We need a heat shield for a pellet stove, two per stove, 6,000 a year. It keeps radiant heat from the firebox off the part of the fuel hopper that sticks out beyond the air duct.

Datum: x from the stove's middle, y rearward from the door's face, z up from the floor. The right side is described; the left mirrors it.

- Air duct, 1 mm steel: outer side face at x = 124, from y = 245 to 270 and z = 368 to 820. Its rear edge is bent with a 2 mm outside radius. The shield is carried here.
- Firebox: side face at x = 129, back at y = 245, too hot to touch.
- Hopper: front wall at y = 282, from z = 697 to 826, reaching x = 230. Above that it leans forward, to y = 222 at z = 870, where it reaches x = 241.
- Casing: inside face near x = 250.

Air rises freely here. The shield carries only itself.

Up to the firebox's top at z = 800, the shield has to stand in the 37 mm between the firebox's back plane and the hopper, with air on both sides. An L in 1 mm DC01 sheet with a leaf on its top edge does that, laser cut, folded twice, and painted for heat with the duct.

The short leg lies on the duct's side for spot welding. It is 18 mm long and ends at y = 268, where the duct's bend begins. The long leg stands at y = 250 and reaches x = 228, 2 mm short of the hopper wall's edge. That leaves 31 mm of air between its rear face and the hopper.

The long leg is 250 mm high. Centred at z = 690 it covers z = 565 to 815, so heat rising at a slant from below is also caught. Alone it would leave the top 11 mm of the upright hopper wall uncovered, and the leaning wall above it, 44 mm in height, which the firebox's side heats from below. So the long leg has a leaf along its top edge, 53 mm long and leaning 32° forward from upright, which ends at y = 222 and z = 860. The 9 mm between it and the hopper above let the air behind the shield out. Through that gap the firebox's front end still sees up to 7 mm of the leaning wall's top, at a flat angle.

The leaf's outer edge runs out from x = 228 at the fold to x = 239 at the top, since the leaning wall widens to x = 241; that leaves about 11 mm to the casing. Its inner edge is at x = 130, just outside the firebox's side face and 4 mm clear of the upright bend, so the two folds don't meet.

Without the leaf, one piece turned over would serve both sides. With it, the same blank is folded the opposite way for the left.

The part in CadQuery (millimetres):

```python
"""Hopper shield. Stands out from the duct's side, between the hot shell and the hopper's flank.

x and y are the stove's; z = 0 is the long leg's mid-height, 690 above the floor.
This is the right one; the left is its mirror image."""

import cadquery as cq

SKIN = 1
DUCT_Y = 270
DUCT_HALF = 124
WING = (104, 250)
WING_Y = 250
LEAF = (130, 239, 52)  # x of its inner edge, x of its outer top corner, length past its fold
LEAF_LEAN = 32  # degrees forward from upright

top = DUCT_Y - 2 * SKIN
tip = DUCT_HALF + WING[0]
r = SKIN  # inside bend radius
bend_x = DUCT_HALF + SKIN + r
bend_y = WING_Y + SKIN + r
fold_y, fold_z = WING_Y - r, WING[1] / 2  # axis of the leaf's fold

result = (
    cq.Workplane("XY")
    .moveTo(DUCT_HALF, top)
    .lineTo(DUCT_HALF, bend_y)
    .tangentArcPoint((bend_x, WING_Y), relative=False)
    .lineTo(tip, WING_Y)
    .lineTo(tip, WING_Y + SKIN)
    .lineTo(bend_x, WING_Y + SKIN)
    .tangentArcPoint((DUCT_HALF + SKIN, bend_y), relative=False)
    .lineTo(DUCT_HALF + SKIN, top)
    .close()
    .extrude(WING[1] / 2, both=True)
)

# The leaf screens the hopper's leaning wall
leaf_fold = (
    cq.Workplane("XY", origin=(0, 0, fold_z))
    .moveTo(LEAF[0], WING_Y)
    .lineTo(tip, WING_Y)
    .lineTo(tip, WING_Y + SKIN)
    .lineTo(LEAF[0], WING_Y + SKIN)
    .close()
    .revolve(LEAF_LEAN, (0, fold_y), (1, fold_y))
)
leaf = (
    cq.Workplane("XZ", origin=(0, WING_Y + SKIN, 0))
    .moveTo(LEAF[0], fold_z)
    .lineTo(tip, fold_z)
    .lineTo(LEAF[1], fold_z + LEAF[2])
    .lineTo(LEAF[0], fold_z + LEAF[2])
    .close()
    .extrude(SKIN)
    .rotate((0, fold_y, fold_z), (1, fold_y, fold_z), LEAF_LEAN)
)

result = result.union(leaf_fold).union(leaf)
```
